Design the piston for an air cylinder of 6.0 mm bore, 5,000 a year. It also serves as the rod's second bearing and carries a magnet for switches. Positions are from its front face.

- Rod: 2.96 shank entering 1.8, M2.5 × 0.35 thread from 2.8 to 6.5, 2.0 dog point seating at 7.7. Tightened to 0.15 N m, so the piston must be held against turning.
- Seal: nitrile ring 6 × 4 × 0.9, stretched on from the front.
- Ring magnet: 5.5 × 3 × 3, behind the piston, clamped by a part tapped M2.5 × 0.45 and 3.5 long.
- Front air hole: with the rod fully out it lies from 2.5 to 3.5. Air must get past there, and the seal must never cross it.
- Loads: 0.7 MPa from either side, end blows of 85 N out and 75 N back.
- No air may leak through the piston. Greased for life.

Brass C360 runs well in a greased bore and doesn't disturb the magnet. The piston is turned from bar, with two flats milled afterwards.

The first 3.6 mm are only 5.4 mm in diameter, so air from the front hole passes round them. A ramp then eases the seal up to the 5.92 mm lands, which guide the piston with 0.08 mm of play. The seal groove, 4.0 mm in diameter and 1.0 mm wide, starts at 6.5 mm, well behind the hole.

The rod's socket is blind, so nothing leaks through: 2.98 mm to centre the shank, then the thread, then a flat floor for the dog point. Flats 4.5 mm apart take a spanner while the rod is tightened.

At the back, a 2.9 mm stem centres the magnet. It is 1.8 mm long, shorter than the magnet, so the clamping part bears on the magnet and not on the stem. An M2.5 stud with a relieved neck follows.

CAD program (build123d, mm):

```python
"""Piston."""

from build123d import *

BORE = 6.0
JOINT_D = 2.5
STUD_D = 2.5
GUIDE_D = 3.0  # bore of the rod's first bearing, in the cylinder's body
LEAD_IN = 0.3
ROD_D = GUIDE_D - 0.04  # ground and polished
SOCKET_D, SOCKET_L = ROD_D + 0.02, 3.2
JOINT_TAP_L = 7.1
JOINT_DRILL_D, JOINT_DRILL_L = 2.15, 7.7
PISTON_D = BORE - 0.08  # its lands are the rod's second bearing
PISTON_L = 8.5
PISTON_NOSE_D, PISTON_NOSE_L = 5.4, 3.6  # lets the front port's air past
FLATS_AF, FLATS_L = 4.5, 3.0  # for a spanner while the rod is screwed in
PISTON_RAMP = 0.45  # 30 degrees, eases the seal on
SEAL_AT, SEAL_GROOVE_D, SEAL_GROOVE_W = 6.5, 4.0, 1.0  # the running seal never crosses the front air hole
STUD_CHAMFER = 0.3
NECK_D, NECK_W = 1.85, 1.1  # thread relief of the support's stud
MAGNET_BORE = 3.0
STEM_D, STEM_L = MAGNET_BORE - 0.1, 1.8  # slip fit; shorter than the magnet, so the support clamps it
SUPPORT_STUD_L = 4.5
EDGE_BREAK = 0.15
FROM_START = (Align.MIN, Align.MIN)


def half_section(*corners):
    """Half the section of a round piece, from its corners as (x, diameter)."""
    with BuildSketch(mode=Mode.PRIVATE) as half:
        with BuildLine():
            Polyline(*[(x, d / 2) for x, d in corners], close=True)
        make_face()
    return half.sketch


stem_end = PISTON_L + STEM_L
end = stem_end + SUPPORT_STUD_L
with BuildPart() as piston:
    revolve(half_section(
        (0, 0), (0, PISTON_NOSE_D - 2 * EDGE_BREAK), (EDGE_BREAK, PISTON_NOSE_D), (PISTON_NOSE_L, PISTON_NOSE_D),
        (PISTON_NOSE_L + PISTON_RAMP, PISTON_D),
        (PISTON_L - EDGE_BREAK, PISTON_D), (PISTON_L, PISTON_D - 2 * EDGE_BREAK), (PISTON_L, STEM_D),
        (stem_end, STEM_D), (stem_end, NECK_D), (stem_end + NECK_W, NECK_D), (stem_end + NECK_W, STUD_D),
        (end - STUD_CHAMFER, STUD_D), (end, STUD_D - 2 * STUD_CHAMFER), (end, 0)), Axis.X)
    # Seal groove
    with BuildSketch():
        with Locations((SEAL_AT, SEAL_GROOVE_D / 2)):
            Rectangle(SEAL_GROOVE_W, BORE, align=FROM_START)
    revolve(axis=Axis.X, mode=Mode.SUBTRACT)
    # The hole for the rod is blind, so no air passes through the piston.
    revolve(half_section(
        (0, 0), (0, SOCKET_D + 2 * LEAD_IN), (LEAD_IN, SOCKET_D), (SOCKET_L, SOCKET_D),
        (SOCKET_L, JOINT_D), (JOINT_TAP_L, JOINT_D), (JOINT_TAP_L, JOINT_DRILL_D),
        (JOINT_DRILL_L, JOINT_DRILL_D), (JOINT_DRILL_L, 0)), Axis.X, mode=Mode.SUBTRACT)
    # Spanner flats
    with BuildSketch(Plane.YZ):
        Rectangle(BORE, BORE)
        Rectangle(FLATS_AF, BORE, mode=Mode.SUBTRACT)
    extrude(amount=FLATS_L, mode=Mode.SUBTRACT)

result = piston.part
```
